Where the pedestal of a mobile robot meets the cover of its base, a joint line runs round the front. This part hides it. Heights are from the floor, distances from the middle of the wheel axis.

- The pedestal wall is nearly upright and rounded in plan: about 183 mm to each side and 145 mm to the front.
- The base cover slopes up to that wall. They meet at a height of about 198 mm in front and 173 mm at the sides.
- The joint must be covered from the front round to at least 60 mm ahead of the axis on both sides.
- For service the pedestal's front half draws off forward, taking this part along. The base cover stays.
- It may stand 3 mm out from the wall.
- Shoes and trolleys knock against it.
- One per robot, 600 a year.

Knocks at this height and a joint that wanders by some 25 mm call for something soft that follows both surfaces. I mould the band in rubber to the wall's own curve, so it lies in place without being stretched. Compression moulding suits it, with the parting along the middle of its thickness.

It is bonded to the pedestal only. A gap of 0.5 mm to the base cover lets the two come apart for service. The band is just under 2 mm thick and 13 mm high, measured straight up from the cover, so its upper edge runs parallel to the joint. Its ends stop 55 mm ahead of the wheel axis, a little past the length that must be covered.

The model, in FreeCAD:

```python
"""Ankle band. A rubber band over the joint between the shoes and the pedestal."""

import math
import FreeCAD as App
import Part
from FreeCAD import Vector

LEAN = 0.035  # draft of a half shell at its rim, 2 degrees
RUN_ON = 3  # a half's loft runs this far past the parting plane
BOND = 0.05
SHOES = ((22, 199, 296, 232, 4.2, 68), (60, 198, 292, 229, 4.2, 68), (88, 196, 281, 223, 4.1, 66), (122, 191, 256, 210, 3.9, 54),
         (150, 184, 222, 190, 3.7, 36), (175, 173, 188, 164, 3.5, 18), (194, 158, 159, 139, 3.3, 8), (205, 145, 141, 121, 3.2, 4))  # last: notch between the toes
NOTCH_W, ARCH_OUT, ARCH_L, ARCH_TOP = 64, 9, 95, 178  # the valley between the shoes; the bulge over each wheel
LOWER_TIER = ((128, 174, 144, 124, 3.2), (165, 183, 145, 130, 3.2), (200, 188, 146, 135, 3.2), (226, 190, 153, 138, 3.2),
              (243, 189.3, 162, 139, 3.3), (246, 189, 163, 139, 3.3), (249, 188.6, 162.6, 139, 3.3), (275, 184, 158, 137, 3.3), (303, 180, 151, 132, 3.3), (312, 178, 148, 130, 3.3))  # a crease runs round its front
BAND_H = 13


def blend(rows, count):
    """Rows at even steps, on curves that pass through the given ones and never overshoot them."""
    steps = [math.hypot(b[0] - a[0], max(abs(v - u) for u, v in zip(a[1:4], b[1:4]))) for a, b in zip(rows, rows[1:])]
    rates = [[(v - u) / h for u, v in zip(a, b)] for a, b, h in zip(rows, rows[1:], steps)]
    slopes = [rates[0], *([2 * p * q / (p + q) if p * q > 0 else 0 for p, q in zip(a, b)] for a, b in zip(rates, rates[1:])), rates[-1]]
    out = []
    for i in range(count):
        s, k = i * sum(steps) / (count - 1), 0
        while k < len(steps) - 1 and s > steps[k]:
            s, k = s - steps[k], k + 1
        t, h = s / steps[k], steps[k]
        out.append([(1 + 2 * t) * (1 - t) ** 2 * a + t * (1 - t) ** 2 * h * p + t * t * (3 - 2 * t) * b + t * t * (t - 1) * h * q
                    for a, b, p, q in zip(rows[k], rows[k + 1], slopes[k], slopes[k + 1])])
    return out


def squircle(turn, fullness):
    """A point on the unit superellipse; fullness 2 is a circle, 4 nearly a square."""
    c, s = math.cos(turn), math.sin(turn)
    r = (abs(c) ** fullness + abs(s) ** fullness) ** (-1 / fullness)
    return r * c, r * s


def ramp(t):
    """A smooth step from 0 to 1."""
    t = min(max(t, 0), 1)
    return t * t * (3 - 2 * t)


def front_section(row, count=19):
    z, half, front, _, fullness = row
    points = []
    for k in range(count):
        u, v = squircle(math.pi * k / (count - 1), fullness)
        depth = (front + RUN_ON) * v - RUN_ON
        points.append(Vector(-(half - LEAN * depth) * u, -depth, z))
    return points


def round_section(row, count):
    z, half, front, back, fullness = row[:5]
    spots = [squircle(math.pi / 2 + 2 * math.pi * k / count, fullness) for k in range(count)]
    return [Vector(half * u, (back if v > 0 else front) * v, z) for u, v in spots]


def shoe_section(row):
    """Two toes with a valley between, wider in front than at the heel, and a bulge over each wheel."""
    points = round_section(row, 64)
    for p in points:
        arch = ARCH_OUT * ramp(1.6 * (1 - abs(p.y) / ARCH_L)) * ramp((ARCH_TOP - p.z) / 30)
        p.x = p.x * (1 - 0.00055 * p.y + 1.2e-6 * p.y ** 2) + math.copysign(arch, p.x)
        p.y += row[5] * math.exp(-(p.x / NOTCH_W) ** 2) * (p.y < 0)
    return points


def skin_points(rows, section, inset):
    """The sections' points, moved inward along the surface's normal; the two end sections move in as flat lids."""
    count = 29 if rows == LOWER_TIER else 16
    grid = [section(row) for row in blend(rows, count)]
    along = Vector(0, 0, 1)
    last, out = len(grid[0]) - 1, []
    for i, ring in enumerate(grid):
        out.append([])
        for j, p in enumerate(ring):
            across = ring[min(j + 1, last)] - ring[max(j - 1, 0)] if section is front_section else ring[(j + 1) % (last + 1)] - ring[j - 1]
            normal = across.cross(grid[min(i + 1, count - 1)][j] - grid[max(i - 1, 0)][j])
            normal.normalize()
            if i in (0, count - 1):
                lid = along * (1 if i else -1)
                normal = (normal + lid) * (1 / (1 + normal.dot(lid)))
            out[-1].append(p - normal * inset)
    return out


def skin(rows, section, inset=0):
    """The solid inside a cover's outer surface, or inside that surface moved in by inset."""
    return lofted(skin_points(rows, section, inset), section is front_section)


def lofted(rings, halved):
    wires = []
    for ring in rings:
        curve = Part.BSplineCurve()
        if halved:
            curve.interpolate(Points=ring, Parameters=[float(k) for k in range(len(ring))])
            wires.append(Part.Wire([curve.toShape(), Part.LineSegment(ring[-1], ring[0]).toShape()]))
        else:
            curve.interpolate(Points=ring, PeriodicFlag=True, Parameters=[float(k) for k in range(len(ring) + 1)])
            wires.append(Part.Wire([curve.toShape()]))
    return Part.makeLoft(wires, True, False, False, 8)


shoes = skin(SHOES, shoe_section, -0.5)

band = skin(LOWER_TIER, front_section, -2)
band = band.common(Part.makeBox(600, 200, 100, Vector(-300, -255, 140)))
band = band.common(shoes.translated(Vector(0, 0, BAND_H)))
band = band.cut(shoes)
band = band.cut(skin(LOWER_TIER, front_section, -BOND))

result = band
Part.show(result)
```
